- Leads heat from a motor drive board to the aluminium plate behind the motor, about 15 W at most (estimate).
- Datum: motor axis, plate face z = 0. The board's underside is at z = 38; a 0.5 mm insulating pad lies against it.
- The board is round, 108 mm across. Its power stage covers x = -53 to -28, y = ±37, as far as the board reaches.
- Round the axis stand a brake, 84 mm across and 19 high, and above it an encoder ring 65 mm across. The ring turns.
- Plate: two M3 threads on a 94 mm circle, at 156° and 204°. The plate is 135 mm across; on one motor size it is only 103, and there an M4 cap screw head (7 mm across, 4 high) also stands at x = -47, y = 0.
- The board is held here on the same circle, by an M3 screw at 135° and the M3 stud of a standoff at 225°.
- Soldered pins stick out under the board at x = -39, y = 0.
- 1200 a year.

The space is a narrow block beside round parts, so I start from 6061 flat bar, saw it and mill it from both ends. That metal conducts well and needs no tooling.

The block is 25 × 75 mm under the power stage and 37.5 mm high, which leaves 0.5 mm for the pad. A cut of 43 mm radius, 20 mm high, clears the brake by 1 mm. One of 34 mm radius goes right through and clears the turning ring by 1.5 mm. About 1000 mm² of foot remains. Pad and block together come to about 0.3 K/W, so 15 W costs some 5 K. On the 103 mm plate the foot overhangs, and only some 570 mm² of it bears. Counting just that area over the lower 20 mm gives about 0.4 K/W, or 6 K, which is still little.

A 10 mm slot, 5 deep in the foot, passes the screw head; another, 3 deep on top, clears the pins. Two sunk screws hold the block to the plate, and two tapped holes take the board, so the block also serves as its posts.

The model, in build123d:

```python
"""Heat bridge. Takes the power stage's heat from the board to the rear plate; z = 0 is its foot."""

from dataclasses import dataclass
from math import ceil, cos, radians, sin
from typing import NamedTuple
from build123d import *

PITCH = {2.5: 0.45, 3: 0.5, 4: 0.7, 5: 0.8, 6: 1, 8: 1.25, 10: 1.5, 12: 1.75, 16: 2}
CLEAR = {2.5: 2.9, 3: 3.4, 4: 4.5, 5: 5.5, 6: 6.6, 8: 9, 10: 11, 12: 13.5, 16: 17.5}  # ISO 273
SPOT = {3: 6, 4: 8, 5: 9.5, 6: 11, 8: 14}  # counterbores


@dataclass(frozen=True)
class Rear:
    """What neighbouring joint sizes share: shaft ends, ball bearings, brake, encoders and drive board."""

    name: str
    tube_d: float  # journals of the cable tube
    tube_bore: float
    tube_bearing: tuple  # name, outside diameter
    nose_bore: float  # of the wave generator, for the tube's seal
    shaft_bore: float
    hub_d: float  # seats of wave generator, brake and encoder
    bearing: str
    bearing_bore: float
    bearing_race: float  # outside of the inner ring
    bearing_d: float
    seal_d: float
    end_turns: float
    brake_d: float
    brake_w: float
    brake_circle: float
    track_d: tuple  # middle of the output's and of the motor's encoder track
    post_circle: float
    post_h: float
    board_d: float
    board_flat: float  # the harness passes the board here

    tube_waist = property(lambda r: r.tube_d + 1)


LARGE = Rear("large", 25, 22, ("6705", 32), 34, 27, 33, "6807", 35, 38.8, 47, 42, 6, 84, 19, 75, (37, 57.5), 94, 38, 108, 44)
TRACK_W = 7.5
SINK_X, SINK_W, SINK_PAD, SINK_SCREW_AT, SINK_GRIP = (-53, -28), 75, 0.5, 24, 23  # the heat bridge under the power stage of a large board
SINK_SLOT, SINK_SLOT_DEPTHS = 10, (5, 3)  # for a screw head under it, and for the motor socket's pins on top
POST_AT = 45  # the first of four board posts
UP = (Align.CENTER, Align.CENTER, Align.MIN)
FAR = 600


def chamfered(points):
    """The corners of a closed outline; a third number on a corner is its chamfer."""
    out = []
    for before, here, after in zip([points[-1], *points], points, [*points[1:], points[0]]):
        corner = Vector(here[:2])
        ends = [corner + (Vector(p[:2]) - corner).normalized() * here[2] for p in (before, after)] if len(here) > 2 else [corner]
        out += [(p.X, p.Y) for p in ends]
    return out


def section(points, plane=Plane.XZ):
    """A half section of (radius, z) corners, to revolve."""
    with BuildSketch(plane) as sketch:
        Polygon(*chamfered(points), align=None)
    return sketch.sketch


def polar(r, angle, z=0):
    return Vector(r * cos(radians(angle)), r * sin(radians(angle)), z)


def circle(d, count, z, way=1, start=0):
    """Places on a screw circle; their z points out of the face, along +z or -z."""
    return [Pos(polar(d / 2, start + 360 * k / count, z)) * Rot(0 if way > 0 else 180, 0, 0) for k in range(count)]


class Holes(NamedTuple):
    """A pattern of like holes. Threads are drawn at their major diameter."""

    places: list
    d: float
    depth: float
    thread: float = 0  # tapped length
    spot: tuple = None  # counterbore: diameter, depth
    sink: float = 0  # countersink diameter
    reamed: bool = False
    through: bool = True
    pitch: float = 0

    core = property(lambda h: round((h.d - h.pitch) * 20) / 20 if h.thread else h.d)


def tapped(places, m, engaged):
    thread = ceil(engaged + 2 * PITCH[m])
    return Holes(places, m, thread + ceil(2.5 * PITCH[m]), thread, through=False, pitch=PITCH[m])


def clearance(places, m, depth, spot=0):
    return Holes(places, CLEAR[m], depth, spot=(SPOT[m], spot) if spot else None)


def drill(*patterns):
    """Cuts hole patterns in the part that is being built."""
    for h in patterns:
        r, over = h.d / 2, 1
        if h.spot:
            wall = [(h.spot[0] / 2, over), (h.spot[0] / 2, -h.spot[1]), (r, -h.spot[1])]
        elif h.sink:
            wall = [(h.sink / 2 + over, over), (r, r - h.sink / 2)]
        else:
            wall = [(r, over)]
        if h.thread and not h.through:
            wall += [(r, -h.thread), (h.core / 2, -h.thread), (h.core / 2, -h.depth)]
        else:
            wall += [(r, -h.depth - h.through * 0.3)]
        tool = Solid.revolve(section([(0, over), *wall, (0, wall[-1][1])]).face(), 360, Axis.Z)
        with Locations(*h.places):
            add(tool, mode=Mode.SUBTRACT)


def sink_screws(z):
    return [Pos(polar(LARGE.post_circle / 2, 180 + side * SINK_SCREW_AT, z)) for side in (-1, 1)]


SINK_H = LARGE.post_h - SINK_PAD
SINK_BAYS = ((LARGE.brake_d / 2 + 1, LARGE.brake_w + 1), ((LARGE.track_d[1] + TRACK_W) / 2 + 1.5, SINK_H))  # radius and height: for the brake, for the encoder


def sink_holes():
    return [clearance(sink_screws(SINK_H), 3, SINK_H, SINK_H - SINK_GRIP), tapped(circle(LARGE.post_circle, 4, SINK_H, 1, POST_AT)[1:3], 3, 5)]


with BuildPart() as part:
    with Locations((sum(SINK_X) / 2, 0)):
        Box(SINK_X[1] - SINK_X[0], SINK_W, SINK_H, align=UP)
    for r, height in SINK_BAYS:
        Cylinder(r, height, align=UP, mode=Mode.SUBTRACT)
    for z, depth in zip((0, SINK_H), SINK_SLOT_DEPTHS):
        with Locations((0, 0, z)):
            Box(FAR, SINK_SLOT, 2 * depth, mode=Mode.SUBTRACT)
    drill(*sink_holes())

result = part.part
```
